Inside a spraying head, four gears turn between two parallel plates whose inner faces are 47 mm apart. We need the posts that hold the plates at that distance: 25 a year, five to a head.

Four posts stand beside the meshes. Each has its axis 30.0 mm from the centres of two gears, and the gears' tips sweep a radius of 24.75 mm. The fifth is also the axle of a loose gear, which runs on it in two dry polymer bushes with 8.06 mm bores. In the worst case the gear pushes on it with 340 N, 6 mm from one plate.

The plates have 4.5 mm holes at each post. M4 screws enter from outside and reach up to 9 mm past the plate's inner face. The head is sprayed with lime and hosed down, and no grease is used.

One post can do both jobs if the axle sets its diameter. The bushes ask for 8 mm, and beside the gears that leaves 30.0 - 24.75 - 4 = 1.25 mm of air. A 12 mm post would touch the teeth.

As an axle it sees 340 x 6 x 41 / 47 = 1,780 N mm. With the thread hole taken out, the section modulus is about 47 mm³, so the stress is 38 MPa.

Bright stainless 303 bar comes with a surface that dry bushes can run on, and lime doesn't rust it. So the outside needs no machining: the bar is cut to 47 mm, its edges are chamfered by 0.4 mm, and each end is tapped M4, 12 mm deep. That takes the longest screw with 3 mm to spare and leaves solid metal in the middle.

Making all five alike means nobody can fit the wrong one as the axle.

The part in build123d (millimetres):

```python
"""Spacer post."""

from collections import namedtuple
from build123d import *

HEAD_GAP = 47
POST_D = 8
PITCH = {3: 0.5, 4: 0.7, 5: 0.8, 6: 1, 8: 1.25}
Z = Vector(0, 0, 1)
ON_BASE = (Align.CENTER, Align.CENTER, Align.MIN)
CUT = Mode.SUBTRACT
Drilled = namedtuple("Drilled", "kind d at along depth blind pitch", defaults=(False, None))


def barrel(d, start, along, length, mode=Mode.ADD):
    with Locations(Plane(start, z_dir=along)):
        Cylinder(d / 2, length, align=ON_BASE, mode=mode)


def turned(profile, start=(0, 0, 0), along=Z, mode=Mode.ADD):
    """Revolves a profile of (radius, height) about the line from start."""
    with BuildSketch(Plane(start, x_dir=Plane(start, z_dir=along).x_dir, z_dir=-Plane(start, z_dir=along).y_dir)) as outline:
        Polygon(*profile, align=None)
    revolve(outline.sketch, Axis(start, along), mode=mode)


def core_size(hole):
    """Tap drill and its depth."""
    pitch = hole.pitch or PITCH[hole.d]
    return round((hole.d - pitch) * 20) / 20, hole.depth + 3 * pitch


def drill(holes):
    for hole in holes:
        if not hole.blind:
            barrel(hole.d, hole.at, hole.along, hole.depth, CUT)
            continue
        core, deep = core_size(hole) if hole.kind == "tap" else (hole.d, hole.depth)
        thread = [(hole.d / 2, hole.depth), (core / 2, hole.depth)] * (hole.kind == "tap")
        turned([(0, 0), (hole.d / 2, 0), *thread, (core / 2, deep), (0, deep + 0.3 * core)], hole.at, hole.along, CUT)


def end_taps(d, length, depth):
    return [Drilled("tap", d, (0, 0, 0), Z, depth, True), Drilled("tap", d, (0, 0, length), -Z, depth, True)]


POST_HOLES = end_taps(4, HEAD_GAP, 12)
d = POST_D
length = HEAD_GAP
holes = POST_HOLES

with BuildPart() as post:
    Cylinder(d / 2, length, align=ON_BASE)
    chamfer(post.edges().filter_by(GeomType.CIRCLE), 0.4)
    drill(holes)

result = post.part
```
